This is the cylinder of a trumpet's first valve; 1,200 are needed a year. Heights are from the underside of the bottom cap, and angles run anticlockwise from above, with 0° towards the second valve.

A 16.56 mm piston, at 34 to 89 mm, slides 16 mm down and seals by its oil film. Above it, an 18 mm wide guide rests at 94 mm; its key, 3.4 mm wide and 2 mm deep, points to 90° and reaches 8.7 mm from the axis. Caps threaded M20 x 0.5 seat on the end faces at 6.5 and 129 mm, and the upper one passes on 100 N.

Tubes of 12.7 mm are brazed in at 0° (height 51.5, 1.5 mm left of the axis), 210° (58.6), 270° (43.5) and 150° (43.5). Spacers cupped for 18.6 mm meet it at 0°, heights 24 and 76.5; braces cupped for 20 mm at 270° (114.5) and 90° (116).

The piston needs a true, close bore in a body that also takes four tubes and several braces by torch. I turn it from C360 brass tube, cut the ports and notch, and ream the bore to 16.6 mm only after brazing, when the heat can no longer distort it. That leaves 0.04 mm of play for the oil.

Above 94 mm the bore opens to 18.2 mm. The step is a ledge 0.8 mm wide, on which the guide rests. A 3.6 mm notch at 90° takes its key with 0.2 mm of play, and being the only one, it lets the guide go in one way round.

The wall is 1 mm round the piston. The outside grows to 20 mm at the top, which keeps 0.9 mm round most of the wider chamber and gives the cap its thread. Turned reliefs end both threads. The upper one leaves a wall of 0.55 mm, which the cap's 100 N loads to only 3 MPa. Only at the notch's two outer corners is the wall thinner, 0.52 mm. The ports are 12.75 mm, a 0.05 mm gap on diameter for the braze. Two raised bands round the body complete the outline.

The part in OpenSCAD (millimetres):

```openscad
// First casing.

$fn = 96;
eps = 0.01;

TUBE = 12.7;
PLAY = 0.05;  // on diameter: slides and machined solder laps
SEAT = TUBE + PLAY;
CROOK_R = 10;
LOW = 43.5;
MID = 51.5;
CASING_D = 18.6;
BALUSTER_D = 20;
CASING_BORE = 16.6;
UPPER_BORE = 18.2;
CASING_FOOT = 6.5;
CASING_TOP = 129;
CAP_THREAD = 4.3;
// one notch in the ledge, so that a piston seats one way only
LEDGE_Z = 94;
NOTCH_W = 3.6;
NOTCH_H = 2;
NOTCH_TO = 8.9;
ELBOW = 90;
ELBOW_LEAD = 9.5;
KNUCKLE = 30;
KNUCKLE_R = 20;
KNUCKLE_LEAD = 7.5;
ELBOW_Y = ELBOW_LEAD + CROOK_R;
KNUCKLE_Y = KNUCKLE_LEAD * sin(KNUCKLE) + KNUCKLE_R * (1 - cos(KNUCKLE));
FIRST_TILT = asin((ELBOW_Y - KNUCKLE_Y) / (2 * CROOK_R));
FIRST_Z = LOW + 2 * CROOK_R * cos(FIRST_TILT);
ASIDE = 1.5;  // the tube at 0° enters to the left of the casing's axis
PORTS = [
    [0, MID, ASIDE],
    [180 + KNUCKLE, FIRST_Z, 0],
    [180 + ELBOW, LOW, 0],
    [180 - KNUCKLE, LOW, 0]
];

// A turned line round a diameter.
function vee(d, z, depth = 0.3) =
    [[d, z - depth * 1.2], [d - 2 * depth, z], [d, z + depth * 1.2]];

// An outward swell of radius r, from diameter d0 at z0 up to d1 at z1.
function swell(d0, z0, d1, z1, r, steps = 24) =
    let (
        dx = (d1 - d0) / 2,
        dz = z1 - z0,
        half = asin(norm([dx, dz]) / (2 * r)),
        mid = atan2(-dx, dz),
        cx = (d0 + d1) / 4 - r * cos(half) * cos(mid),
        cz = (z0 + z1) / 2 - r * cos(half) * sin(mid)
    )
    [for (i = [0:steps])
        let (a = mid + half * (2 * i / steps - 1))
        [2 * (cx + r * cos(a)), cz + r * sin(a)]];

// Outlines are lists of [diameter, z].
CASING_LOWER = [
    [19.3, CASING_FOOT],
    [BALUSTER_D, CASING_FOOT + 0.35],
    [BALUSTER_D, CASING_FOOT + CAP_THREAD],
    [19.3, CASING_FOOT + CAP_THREAD + 0.4],
    [19.3, 12.7],
    [BALUSTER_D, 12.7],
    [BALUSTER_D, 13.5],
    [CASING_D, 15]
];
CASING_UPPER = [
    [CASING_D, 81.8],
    [19.6, 82.3],
    each vee(19.6, 83.2),
    [19.6, 84.1],
    [CASING_D, 84.8],
    each swell(CASING_D, 85.3, 19.2, 93.4, 13.5),
    [BALUSTER_D, 94],
    [BALUSTER_D, 123.2],
    [19.3, 123.2],
    [19.3, CASING_TOP - CAP_THREAD - 0.4],
    [BALUSTER_D, CASING_TOP - CAP_THREAD],
    [BALUSTER_D, CASING_TOP - 0.35],
    [19.3, CASING_TOP]
];

// The solid of revolution between an outline and the z axis.
module turned(outline) {
    rotate_extrude()
        polygon([
            [0, outline[0][1]],
            for (p = outline) [p[0] / 2, p[1]],
            [0, outline[len(outline) - 1][1]]
        ]);
}

module hole(d, z0, z1) {
    translate([0, 0, z0])
        cylinder(d = d, h = z1 - z0);
}

// The seat of a knuckle in a casing, from beside the axis outwards.
module port(angle, z, aside) {
    rotate([0, 0, angle])
        translate([0, aside, z])
            rotate([0, 90, 0])
                cylinder(d = SEAT, h = CASING_D);
}

module notch() {
    translate([-NOTCH_W / 2, 0, LEDGE_Z - NOTCH_H])
        cube([NOTCH_W, NOTCH_TO, NOTCH_H + eps]);
}

difference() {
    turned(concat(CASING_LOWER, CASING_UPPER));
    hole(CASING_BORE, CASING_FOOT - eps, CASING_TOP + eps);
    hole(UPPER_BORE, LEDGE_Z, CASING_TOP + eps);
    for (place = PORTS)
        port(place[0], place[1], place[2]);
    notch();
}
```
